Close the outer end of a drone's arm and support the last screw of its motor. The arm is a square tube, 20 mm outside, wall 0.7, corners 2.5. It is cut at 45° so that its top is 20 mm longer than its underside.

Measured inwards from the top edge of the cut, the motor mount's M3 screw comes down at 14 mm, where the underside is already cut away. It goes into a threaded sleeve 5 mm across and 10 mm long, flush with the tube's top. A 7 mm washer and a screw back that sleeve from below and must be reachable with a key. The screw shares 15 N of thrust with another one. Expect dust, spray and -15 to +55 °C; 400 are needed a year.

Because the underside is missing at the screw, the usual sleeve through both walls can't work here. The cap itself has to hold the lower end of a half-length sleeve.

A boss 9.4 mm across hangs from the top of the tube and guides the sleeve in a 5.4 mm bore. At the arm's mid height the bore widens to 7.8 mm, which takes the 7 mm washer and opens through the slanted face, so a key gets in from below.

The cap follows the 45° cut and is 1.5 mm thick along the arm, or 1.1 mm square to the cut. Behind it a thin-walled spigot, 18.2 mm square, reaches 3 mm into the tube, measured along the arm, and centres it for bonding. The foremost edge is cut off 0.8 mm beyond the tube. A slanted cap with a vertical stepped bore would need side cores in a mould, so it is printed in PA12.

The model, in CadQuery:

```python
"""Tip insert. A slanted cap that closes the tube, with a boss for the motor's outer sleeve.

x runs outward along the arm from the centre of the aircraft, and z = 0 is the arm's mid height: the top edge of the cut lies at x = 435, z = 10."""

import math
import cadquery as cq

WASHER_D = 7
ROTOR_R = 392.5
ARM = 20
ARM_CORNER = 2.5
ARM_TIP = 435
TIP_BEVEL, TIP_CAP = 45, 1.5  # the tube's underside runs up to its tip
ARM_WALL = 0.7
MOUNT_BOLT = 28.5
MOUNT_BOLTS = (ROTOR_R - MOUNT_BOLT, ROTOR_R + MOUNT_BOLT)
SLEEVE_D = 5
TIP_SLEEVE_L = ARM / 2  # the outermost one ends in the tube's cap
PRINT_PLAY = 0.2
CORE, CORE_CORNER = ARM - 2 * ARM_WALL - 2 * PRINT_PLAY, ARM_CORNER - ARM_WALL  # the inserts in the tube
CORE_L = 3
SKIN = 0.8


def tip_slab(start, end):
    """The space between two planes parallel to the slanted end of the tube, each that far outside it along x."""
    run = math.tan(math.radians(TIP_BEVEL))
    low, high = ARM_TIP - 1.5 * ARM * run, ARM_TIP + 0.5 * ARM * run
    points = [(low + start, -ARM), (low + end, -ARM), (high + end, ARM), (high + start, ARM)]
    return cq.Workplane("XZ").polyline(points).close().extrude(ARM, both=True)


def rounded_bar(size, corner, end):
    """A square bar with rounded corners that runs inward from x = end."""
    return cq.Workplane("YZ", origin=(end, 0, 0)).rect(size, size).extrude(-2 * ARM).edges("|X").fillet(corner)


seat, boss = ARM / 2 - TIP_SLEEVE_L, WASHER_D / 2 + 2 * PRINT_PLAY
spigot = (
    rounded_bar(CORE, CORE_CORNER, ARM_TIP)
    .cut(rounded_bar(CORE - 2 * SKIN, CORE_CORNER - SKIN, ARM_TIP))
    .intersect(tip_slab(-CORE_L, TIP_CAP))
)
sleeve_boss = (
    cq.Workplane("XY", origin=(MOUNT_BOLTS[1], 0, CORE / 2))
    .circle(boss + SKIN)
    .extrude(-CORE)
    .intersect(tip_slab(-2 * ARM, TIP_CAP))
)
bolt = cq.Workplane("XY", origin=(MOUNT_BOLTS[1], 0, seat))

result = (
    rounded_bar(ARM, ARM_CORNER, ARM_TIP + SKIN)
    .intersect(tip_slab(0, TIP_CAP))
    .union(spigot)
    .union(sleeve_boss)
    .cut(bolt.circle(boss).extrude(-ARM))
    .cut(bolt.circle(SLEEVE_D / 2 + PRINT_PLAY).extrude(ARM, both=True))
)
```
